A bought touch panel sits in the front of a plastic machine case, and has to be held there from inside. Datum: the centre of the panel's rear face.

- Panel body: 92 wide and 56 high, through an opening 92.6 wide. Its bezel lies on the outside of the case.
- The inside of the case wall lies 23 mm ahead of the panel's rear face.
- The rear face has two M3 threads, 60 mm apart on the horizontal centre line.
- A cable socket, 25 mm to one side and 21 mm below the centre, must stay free.
- The panel must sit firm against fingers pressing anywhere on its screen, and be released from inside for service.
- Dry, warm air inside the case.
- 1,200 a year.

Pulling the panel inward by its own two threads, against the inside of the wall, needs no bosses on the case. A strip with two legs does that: the screws draw the strip to the panel's back, and the legs push on the wall.

It is laser-cut from 1.5 mm 304 sheet and folded twice, which needs no tool of its own. The legs reach 23.5 mm ahead of the strip, 0.5 mm more than the distance from panel back to wall. Their inner faces stand 99 mm apart. That clears the body by 3.5 mm a side and lands the legs on solid wall beyond the opening.

The strip is 24 mm high, so its lower edge stays 9 mm above the socket's centre. Holes of 3.4 mm give the M3 screws some play. Between each screw and its leg, nearly 20 mm of strip can flex a little, which takes up the legs' extra length as the screws tighten. Legs of exactly 23 mm would only just touch the wall, and a fold easily strays by 0.3 mm either way, so many clamps would leave the panel loose. With 0.5 mm in hand, the screws always have 0.2 to 0.8 mm to flex. Beyond roughly 0.3 mm, and so at the nominal length too, the strip may keep a slight set, but it still presses on the wall.

The model, in FreeCAD:

```python
"""Panel clamp. The origin is the centre of the panel's rear face; Z (UP here) points ahead to the case wall, and Y points up the panel."""

import math
import FreeCAD as App
import Part
from FreeCAD import Vector

UP = Vector(0, 0, 1)
SIDES = (-1, 1)


def polar(radius, degrees, centre=(0, 0)):
    return centre[0] + radius * math.cos(math.radians(degrees)), centre[1] + radius * math.sin(math.radians(degrees))


WALL = 3
DISPLAY_SINK = 4
DISPLAY_BODY = (92, 56, 30)
THIN = 1.5


def flange(a, b, out, up, flat, t, r, angle=90):
    """Folds a flange from the edge a-b on a sheet's inner face: a bend of inner radius r, then a flat."""
    def place(p):
        return a + out * p[0] + up * p[1]

    inner, outer = [[polar(radius, angle * k / 2 - 90, (0, r)) for k in range(3)] for radius in (r, r + t)]
    tips = [polar(flat, angle, inner[2]), polar(flat, angle, outer[2])]
    edges = [Part.Arc(*[place(p) for p in inner]).toShape()]
    edges += Part.makePolygon([place(p) for p in (inner[2], *tips, outer[2])]).Edges
    edges.append(Part.Arc(*[place(p) for p in outer]).toShape())
    edges.append(Part.makeLine(place(outer[0]), place(inner[0])))
    return Part.Face(Part.Wire(edges)).extrude(b - a)


CLEAR = {3: 3.4, 3.5: 4.5, 4: 4.5}
PRELOAD = 0.5  # the legs are drawn free, longer by this than the way to the wall; the screws flex the strip to suit

half = DISPLAY_BODY[0] / 2 + 2
clamp = Part.makeBox(2 * half, 24, THIN, Vector(-half, -12, -THIN))
legs = [
    flange(Vector(s * half, -12, 0), Vector(s * half, 12, 0), Vector(s, 0, 0), UP,
           DISPLAY_BODY[2] - DISPLAY_SINK - WALL - THIN + PRELOAD, THIN, THIN)
    for s in SIDES
]
clamp = clamp.multiFuse(legs).removeSplitter()
for s in SIDES:
    clamp = clamp.cut(Part.makeCylinder(CLEAR[3] / 2, THIN + 2, Vector(s * 30, 0, -THIN - 1)))

result = clamp
Part.show(result)
```
